This is the pressure-tight body of an underwater vehicle's electronics hull, 230 mm long, for 100 m of sea water. Two 10 mm plastic frames with 114.3 mm seats hold it, centred 26 and 197 mm from its front end; a tether pulls it aft with 1,000 N and can twist it against an 8 mm wide key that lies under it in each frame's seat, 0.5 mm clear of its wall, and juts out 8.5 mm before and behind the frame, nor may it slide forward. Outside, 122 mm diameter is free. At both ends a cap enters by 24 mm, with 2 mm O-rings 12.5 and 19 mm in, in grooves with a 106.3 mm floor; they need a fifth of squeeze. Four M3 screws hold each cap, 4.5 mm in: in front at 0, 120, 180 and 300° up from port, at the rear 30° above and below level on both sides. A 108.7 mm tray ring rests inside, 26 to 30 mm from the front. 40 a year.

Depth gives 1.0 MPa outside. I turn and bore the tube all over from thick 6061-T6 stock, because drawn tube is not round enough for the seals and the pull needs shoulders.

The bore is 110.3 mm, so the wall is 2 mm: 57.15 / 2 = 29 MPa. At this length the short-tube formula puts buckling near 3.8 MPa. Squeezed to 1.6 mm, the O-rings need a seat of 106.3 + 3.2 = 109.5 mm. It runs 31 mm deep and so carries the tray's ring too. The first 7.5 mm opens to 110.5 mm, so the rings pass the screw holes uncut.

For the tether, a pair of 119 mm collars, 3 mm wide and 11 mm apart, straddles each frame. Each collar bears on about 280 mm² of plastic: 3.6 MPa if one takes it all. Keyways 8.3 mm wide cut the collars at the bottom, and stop 0.2 mm outside the tube's wall.

The model, in build123d:

```python
"""Hull tube. Its front end is z = 0 and z runs aft; x points to port and y down. HULL_Y and FRAME_Y are places along the vehicle, with the tube's front end at -82."""

import math
from build123d import *

CLEAR = {3: 3.4, 4: 4.5, 5: 5.5}
LOCK_IN = 4.5
MOUTH, MOUTH_L = 1, 7.5  # a tube's mouth is wider than its seat, so that an O-ring passes the lock holes uncut
SEAT_RAMP = 10
FRAME_T = 10
FRAME_Y = (-56, 115)
HULL_COLLAR_D, HULL_COLLAR_W, HULL_COLLAR_GAP = 119, 3, FRAME_T + 1  # a collar of the hull on either side of each frame takes the tether's pull
HULL_KEY = (27, 8, 8)
HULL_KEY_PLAY = 0.3
HULL_Y = (-82, 148)
HULL_D = 114.3
HULL_BORE = 110.3
HULL_SEAT = 109.5
FLANGE_SPIGOT = 24
HULL_SEAT_L = FLANGE_SPIGOT + 7
HULL_LOCKS = (0, 120, 180, 300)
TETHER_RISE = 30
HULL_KEYWAY_R = HULL_D / 2 + 0.2  # the keyways' floor, just clear of the tube's wall


def sin(degrees):
    return math.sin(math.radians(degrees))


def cos(degrees):
    return math.cos(math.radians(degrees))


def polar(radius, angle):
    return radius * cos(angle), radius * sin(angle)


def at(origin, z_dir, x_dir=None):
    return Plane(origin, x_dir=x_dir, z_dir=z_dir).location


def radial(radius, angle, z):
    """A place on a cylinder about z, facing outward."""
    return at((*polar(radius, angle), z), (*polar(1, angle), 0), (0, 0, 1))


def outline(points, plane=Plane.XY):
    """A polygon; a third number rounds its corner."""
    with BuildSketch(plane) as sketch:
        Polygon(*[p[:2] for p in points], align=None)
        for x, y, radius in (p for p in points if len(p) > 2):
            fillet(sketch.vertices().sort_by_distance((x, y, 0))[0], radius)
    return sketch.sketch


def half_section(points):
    """(diameter, z) corners of a turned piece."""
    return outline([(d / 2, z) for d, z in points], Plane.XZ)


def bore(d, depth):
    Cylinder(d / 2, depth, align=(Align.CENTER, Align.CENTER, Align.MAX), mode=Mode.SUBTRACT)


def tube(outside, inside, seat, length, seat_length, lock_angles):
    """A length of tube from z = 0, bored at both ends for a sealed cap, with holes for the lock screws."""
    with BuildPart() as pipe:
        end = [(inside, seat_length + SEAT_RAMP), (seat, seat_length), (seat, MOUTH_L + 1.5), (seat + MOUTH, MOUTH_L), (seat + MOUTH, 0.4), (seat + MOUTH + 0.8, 0), (outside, 0)]
        revolve(half_section(end + [(d, length - z) for d, z in reversed(end)]), Axis.Z)
        with Locations(*[radial(outside / 2 + 1, a, z) for z, angles in zip((LOCK_IN, length - LOCK_IN), lock_angles) for a in angles]):
            bore(CLEAR[3], 6)
    return pipe.part


with BuildPart() as pipe:
    add(tube(HULL_D, HULL_BORE, HULL_SEAT, HULL_Y[1] - HULL_Y[0], HULL_SEAT_L, ([-a for a in HULL_LOCKS], [a - 180 + TETHER_RISE for a in HULL_LOCKS])))
    with BuildSketch(*[Plane.XY.offset(y - HULL_Y[0] + side * (HULL_COLLAR_GAP + HULL_COLLAR_W) / 2) for y in FRAME_Y for side in (-1, 1)]):  # collars
        Circle(HULL_COLLAR_D / 2)
        Circle(HULL_D / 2, mode=Mode.SUBTRACT)
        with Locations((0, HULL_KEYWAY_R)):  # their keyways, at the bottom
            Rectangle(HULL_KEY[2] + HULL_KEY_PLAY, 5, align=(Align.CENTER, Align.MIN), mode=Mode.SUBTRACT)
    extrude(amount=HULL_COLLAR_W / 2, both=True)

result = pipe.part
```
